Design the cover that keeps fingers out of the upper sealing belt and off the upper hot blocks of a bench bag sealer. Measure forward from the mechanism plate's face, up from the bench, and sideways from the plate's middle.

The film passes at 201 mm height and needs at least 8 mm free above it. Wheels and screw heads reach 66 mm forward, and the upper belt spans from 109 mm left to 248 mm right. Beyond it, a guide pulley reaches 262 mm left. At the right end, a push rod with a 12 mm button passes out 9.5 mm forward at 226 mm height, and a feed bracket stands up to 218 mm, with screw heads 9 mm forward. A heating block at up to 300 °C has its front at 57 mm. The conveyor's rear wall can come as near as 85 mm.

Two brackets offer flat tops at 273.8 mm height, each with an M4 thread: one 164 mm left and 36 mm forward, the other 178 mm right and 28 mm forward. At 164 mm left and 16 mm forward an 11 mm bush stands up through the cover. It must come off only with a tool. The heaters behind it run on 220 V, so it must be earthed through the brackets. 3,000 a year.

One folded sheet can be roof, front and ends at once, so I cut the guard from 1.2 mm DC01, bend it and powder-coat it. The front stands 73 mm out. Its inner face is at 71.8 mm, more than 5 mm clear of the screw heads and about 15 mm from the hot block. The lower edge is at 212 mm, 11 mm above the film.

It runs from 270 mm left to 270 mm right, past both ends of the upper belt and 6 mm clear of the guide pulley. Open ends would each leave a gap of about 72 by 62 mm, and on the right the belt starts only 22 mm inside. So each end has a cheek, folded back from the front to 5 mm from the plate. The roof and the bevel end just inside the cheeks, which leaves each bend free to fold. The right cheek is cut away at its lower rear corner, to 18 mm forward and 234 mm height, for the feed bracket and for the push rod, whose button it clears by 2 mm. A finger can still reach in under the lower edge and at this corner. The gap under the edge has to stay for the film, so a polyester sticker at each end of the front, 55 by 45 mm and beside the slots, warns of the heat and of the belts drawing fingers in. Forty upright slots let heat out and show the belts. They are 31 mm long but only 3.5 mm wide, too narrow for a finger. A bevel breaks the front top edge, and the lower corners are square, so that the cheeks close the ends right down to the edge.

Two 5 mm holes take the M4 screws with some play. The roof is masked from the powder under their 12 mm washers, so that the screws earth the guard through the brackets. A 12 mm notch, open to the rear, passes the bush, so the guard pulls straight forward once the screws are out.

The part in CadQuery (millimetres):

```python
"""Guard."""

import math
import cadquery as cq

TOP = 275
PRESS_X = -164
PRESS_AHEAD = 16
GUARD_X, GUARD_AHEAD, GUARD_LOW, GUARD_T = (-270, 270), 73, 212, 1.2
CHEEK_GAP, CHEEK_DROP = 5, 3  # from the plate; from the bevel down to the end of the cheek's bend
CHEEK_CUT = (18, 234)  # the right cheek's corner, for the push rod and the feed bracket
GUARD_SLOTS, GUARD_PITCH, GUARD_SLOT, GUARD_SLOT_Z = 40, 10.4, (31, 3.5), 237
GUARD_SCREWS, GUARD_BEVEL, GUARD_NOTCH = [(PRESS_X, 36), (178, 28)], (11.5, 10), 12
BRACKET_TOP = TOP - GUARD_T

left, right = GUARD_X
middle = (left + right) / 2
bend = 2 * GUARD_T  # outside radius

# The sheet's section: outer and inner corners of the two bends, as (y, z)
turn = math.atan2(GUARD_BEVEL[1], GUARD_BEVEL[0])
outer = [(GUARD_BEVEL[0] - GUARD_AHEAD, TOP), (-GUARD_AHEAD, TOP - GUARD_BEVEL[1])]
inner = [
    (outer[0][0] + GUARD_T * math.tan(turn / 2), BRACKET_TOP),
    (GUARD_T - GUARD_AHEAD, outer[1][1] - GUARD_T * math.tan((math.pi / 2 - turn) / 2)),
]


def bends(corners):
    """Selects the two bend edges that run along the sheet through corners (y, z)."""
    first, second = [cq.selectors.NearestToPointSelector((middle, y, z)) for y, z in corners]
    return first + second


# Every bend has an inside radius of the sheet's thickness
part = (
    cq.Workplane("YZ", origin=(left + bend, 0, 0))
    .polyline(
        [(-0.5, TOP), *outer, (-GUARD_AHEAD, GUARD_LOW)]
        + [(GUARD_T - GUARD_AHEAD, GUARD_LOW), *inner[::-1], (-0.5, BRACKET_TOP)]
    )
    .close()
    .extrude(right - left - 2 * bend)
    .edges(bends(outer))
    .fillet(2 * GUARD_T)
    .edges(bends(inner))
    .fillet(GUARD_T)
)

# A cheek is folded back from each end of the front, outside the roof and the bevel
bend_x, bend_y, slant = right - bend, bend - GUARD_AHEAD, math.sqrt(0.5)
cheek = (
    cq.Workplane("XY", origin=(0, 0, GUARD_LOW))
    .moveTo(bend_x, -GUARD_AHEAD)
    .threePointArc((bend_x + slant * bend, bend_y - slant * bend), (right, bend_y))
    .lineTo(right, -CHEEK_GAP)
    .lineTo(right - GUARD_T, -CHEEK_GAP)
    .lineTo(right - GUARD_T, bend_y)
    .threePointArc((bend_x + slant * GUARD_T, bend_y - slant * GUARD_T), (bend_x, GUARD_T - GUARD_AHEAD))
    .close()
    .extrude(TOP - GUARD_LOW)
)
tip = (outer[0][0] - 2 * GUARD_BEVEL[0], TOP - 2 * (GUARD_BEVEL[1] + CHEEK_DROP))
above_bevel = cq.Workplane("YZ").polyline([outer[0], tip, (tip[0], TOP)]).close().extrude(right + 1)
cheek = cheek.cut(above_bevel)
corner = cq.Workplane("XY", origin=(right, 0, GUARD_LOW)).box(10, 2 * CHEEK_CUT[0], 2 * (CHEEK_CUT[1] - GUARD_LOW))
part = part.union(cheek.cut(corner)).union(cheek.mirror("YZ", (middle, 0, 0)))

row = (
    cq.Workplane("XZ", origin=(middle, GUARD_T - GUARD_AHEAD, GUARD_SLOT_Z))
    .rarray(GUARD_PITCH, 1, GUARD_SLOTS, 1)
    .slot2D(*GUARD_SLOT, 90)
    .extrude(GUARD_T)
)
notch = (
    cq.Workplane("XY", origin=(PRESS_X, 0, BRACKET_TOP))
    .slot2D(2 * PRESS_AHEAD + GUARD_NOTCH, GUARD_NOTCH, 90)
    .extrude(GUARD_T)
)
screws = (
    cq.Workplane("XY", origin=(0, 0, BRACKET_TOP))
    .pushPoints([(x, -ahead) for x, ahead in GUARD_SCREWS])
    .circle(5 / 2)
    .extrude(GUARD_T)
)

result = part.cut(row).cut(notch).cut(screws)
```
